If the power fails with a vial under pressure, a technician must be able to wind the clamp open. This spindle takes the tool and turns the clamp's gear through a small pinion.

Heights are above the bench, with the head down.

- It turns in a 6.05 mm hole through an aluminium plate, from 280.5 to 290 mm.
- Pinion: 5 mm long, from 275 to 280 mm, 10 mm across its teeth, with a 4.04 mm bore that has a flat 1.52 mm from the centre. It is fitted from below once the spindle is in, and glued to it.
- Tool: an ordinary 7 mm nut driver, from above.
- Hand torque up to 0.5 N m. In normal use it idles round with the gear, at 140 rpm at most, for seconds at a time.
- It must not drop out either way.
- 300 a year, one in each machine.

Brass C360 turns and mills cleanly, and runs in the aluminium plate at this low speed and load. The spindle is turned from bar, journal first.

The 6 mm journal fills the plate's hole. Below it a 4 mm stub with a milled flat takes the pinion. At 0.5 N m the full round of 4 mm would see 40 MPa in shear. The flat leaves 3.5 mm across, and a round of that size would see 59 MPa; brass stands it.

Above the plate a collar 9 mm across and 1 mm thick keeps the spindle from falling through. The pinion, seated against the journal's end and glued to the stub, keeps it from lifting out. Between the two there is 0.5 mm of end play, so it turns freely.

On the collar stands the hexagon, 7 mm across flats and 5 mm high, for the nut driver.

The part in CadQuery (millimetres):

```python
"""Release spindle. Its pinion runs in the clamp's gear. If the motor or the mains fails, a 7 mm nut driver on it backs the ram off: the vial vents, and then the fingers open."""

import math

import cadquery as cq

ARM_Z = 290
CLAMP_GEAR_Z = (275, 280)
RELEASE_D = 6
RELEASE_HEX = (7, 6)

RELEASE_SPINDLE = [(0, CLAMP_GEAR_Z[0]), (1.7, CLAMP_GEAR_Z[0]), (2, CLAMP_GEAR_Z[0] + 0.3), (2, CLAMP_GEAR_Z[1]), (RELEASE_D / 2 - 0.3, CLAMP_GEAR_Z[1]), (RELEASE_D / 2, CLAMP_GEAR_Z[1] + 0.3), (RELEASE_D / 2, ARM_Z),
                   (4.5, ARM_Z), (4.5, ARM_Z + RELEASE_HEX[1]), (0, ARM_Z + RELEASE_HEX[1])]

spindle = cq.Workplane("XZ").polyline(RELEASE_SPINDLE).close().revolve(360, (0, 0, 0), (0, 1, 0))

hex_cutter = (
    cq.Workplane("XY", origin=(0, 0, ARM_Z + 1))
    .circle(5)
    .polygon(6, RELEASE_HEX[0] / math.cos(math.pi / 6))
    .extrude(RELEASE_HEX[1])
)
flat_cutter = (
    cq.Workplane("XY", origin=(2.25, 0, CLAMP_GEAR_Z[0]))
    .rect(1.5, 6)
    .extrude(CLAMP_GEAR_Z[1] - CLAMP_GEAR_Z[0])
)

result = spindle.cut(hex_cutter).cut(flat_cutter)
```
